A small gearmotor sets the spring preload in a prosthetic foot. Its long pinion hangs far out on a 3 mm shaft and would bend away from the nut that it turns. Support its far end.

Datum: the spring's axis and the end face of the guide that carries the motor, in mm. The pinion's axis is 20.5 below the spring's. Its teeth, 15 across, end 20.5 from the face, and a 4 mm journal follows up to 25. A bush for it is 5.5 outside and 4 long. The nut, 28 across over its teeth, turns on the spring's axis and can move out to 22 from the face. The guide has two M3 threads, 10 either side and 16 below the spring's axis. The mesh force is about 95 N. Bush and motor shaft must not fight each other. Three a year.

A bridge on two posts reaches past the gears and needs only the two threads there are. The posts are 6 across and 25 long. That is about all the room allows: they pass the pinion's teeth by 0.5.

The bridge is 4 thick, the bush's length, and starts 0.5 beyond the teeth. Its edge toward the nut is hollowed to a radius of 15, because the nut can come out level with it. That leaves 1 of clearance.

The screws go through the posts in 3.4 mm holes. Before they are tightened, the yoke finds its own place on the journal, so it doesn't force the motor's shaft out of line. Dowels would fix it less well.

Posts and bridge are milled in one piece from 7075, with bush seat and screw holes in the same set-up. With 95 N on it, stiffness matters more than strength.

The model, in CadQuery:

```python
"""Pinion yoke."""

from math import acos, atan2, cos, hypot, pi, sin
import cadquery as cq

CLEAR = {2: 2.4, 2.5: 2.9, 3: 3.4, 4: 4.5, 5: 5.5, 6: 6.6}  # ISO 273, medium
MODULE = 0.5
PRELOAD_TEETH = (54, 28)
PRELOAD_CENTRES = MODULE * sum(PRELOAD_TEETH) / 2
PINION_BUSH = (4, 5.5, 4)
YOKE_POST = (10, -16)
YOKE_POST_R = 3
YOKE_R = 4.5
YOKE_L = 25
BOTH = (1, -1)


def level(z):
    return cq.Workplane("XY", origin=(0, 0, z))


def wrap(plane, circles):
    """The outline of a band drawn counter-clockwise round circles (u, v, r); it passes a negative radius as a hollow."""
    spans = []
    for (u0, v0, r0), (u1, v1, r1) in zip(circles, circles[1:] + circles[:1]):
        out = atan2(v1 - v0, u1 - u0) - acos((r0 - r1) / hypot(u1 - u0, v1 - v0))
        spans.append((out, (u0 + r0 * cos(out), v0 + r0 * sin(out)), (u1 + r1 * cos(out), v1 + r1 * sin(out))))
    outline = plane.moveTo(*spans[-1][2])
    for (u, v, r), (before, _, _), (after, end, onward) in zip(circles, spans[-1:] + spans, spans):
        turn = (after - before) % (2 * pi) if r > 0 else -((before - after) % (2 * pi))
        if r and 1e-6 < abs(turn) < 2 * pi - 1e-6:
            middle = (u + r * cos(before + turn / 2), v + r * sin(before + turn / 2))
            outline = outline.threePointArc(middle, end)
        outline = outline.lineTo(*onward)
    return outline.close()


YOKE_POSTS = [(hand * YOKE_POST[0], YOKE_POST[1]) for hand in BOTH]

right, left = [(*post, YOKE_POST_R) for post in YOKE_POSTS]
band = [(0, -PRELOAD_CENTRES, YOKE_R), right, (0, 0, -MODULE * PRELOAD_TEETH[0] / 2 - 1.5), left]
posts = level(0).pushPoints(YOKE_POSTS).circle(YOKE_POST_R).extrude(YOKE_L)

result = (
    wrap(level(YOKE_L), band)
    .extrude(-PINION_BUSH[2])
    .union(posts)
    .faces(">Z")
    .workplane(origin=(0, 0, YOKE_L))
    .pushPoints([(0, -PRELOAD_CENTRES)])
    .hole(PINION_BUSH[1])
    .pushPoints(YOKE_POSTS)
    .hole(CLEAR[3])
    .edges(cq.selectors.NearestToPointSelector((0, -PRELOAD_CENTRES, YOKE_L - PINION_BUSH[2])))
    .chamfer(0.3)
)
```
